Where each leg of a patrol robot's lidar arch meets the top plate, the inner corner needs stiffening, so that 200 N sideways on the lidar doesn't rack the arch; that is about 29 N m per corner. The leg's web, 2.28 mm thick, meets the plate's underside 76 mm from the arch's middle and leans outward by 5.1 degrees going down; both are weldable aluminium. Each corner takes two of these pieces, 26 mm apart, with a 10.5 mm screw head and, at one corner, a 5 mm lead between them, so 200 are needed a year.

With two to a corner, each piece takes about 14.5 N m. A flat triangle welded along both edges is the simplest answer, laser-cut from 4.76 mm aluminium 5052 to weld with its neighbours. It runs 52 mm along the plate and 58 mm down the web. Its narrowest section is then about 39 mm deep, and the moment gives some 12 MPa, which suits a welded zone.

The corner isn't square: the web's lean makes it 95.1 degrees, and the outline follows that, so both edges lie close for welding. The inner corner is cut off by 4 mm to clear the weld between leg and plate. Both tips end in blunt toes 6 mm wide, because a sharp tip would melt away. At this thickness 21 mm stays free between a pair, enough for screw head and lead.

CAD program (build123d, mm):

```python
"""Gusset. Its corner lies between web and top plate."""

import math
from build123d import *

PLATE_5 = 4.76
FOAM_SET = 1.4
DECK_Z = 786
TOWER_TOP, TOWER_FOOT = 1373, DECK_Z + FOAM_SET + PLATE_5
TOWER_WEB_X = (128, 76)
GUSSET = (52, 58)


def outline(corners):
    """A face in XY through corners (u, v), (u, v, radius) or (u, v, -chamfer)."""
    points, ends = [Vector(c[0], c[1]) for c in corners], []
    for k, (corner, p) in enumerate(zip(corners, points)):
        r = corner[2] if len(corner) > 2 else 0
        a, b = (points[k - 1] - p).normalized(), (points[(k + 1) % len(points)] - p).normalized()
        half = math.radians(a.get_angle(b)) / 2
        run = r / math.tan(half) if r > 0 else -r
        ends.append((p + a * run, p + (a + b).normalized() * (r / math.sin(half) - r) if r > 0 else None, p + b * run))
    edges = []
    for (start, middle, end), following in zip(ends, ends[1:] + ends[:1]):
        if (end - start).length > 1e-6:
            edges.append(Edge.make_line(start, end) if middle is None else Edge.make_three_point_arc(start, middle, end))
        if (following[0] - end).length > 1e-6:
            edges.append(Edge.make_line(end, following[0]))
    face = Face(Wire(edges))
    return face if face.normal_at().Z > 0 else -face


TOWER_LEAN = (TOWER_WEB_X[0] - TOWER_WEB_X[1]) / (TOWER_TOP - TOWER_FOOT)

with BuildPart() as gusset:
    extrude(Plane.XZ * outline([(0, 0, -4), (-GUSSET[0], 0), (-GUSSET[0], -6), (GUSSET[1] * TOWER_LEAN - 6, -GUSSET[1]), (GUSSET[1] * TOWER_LEAN, -GUSSET[1])]),
            amount=PLATE_5 / 2, both=True)

result = gusset.part
```
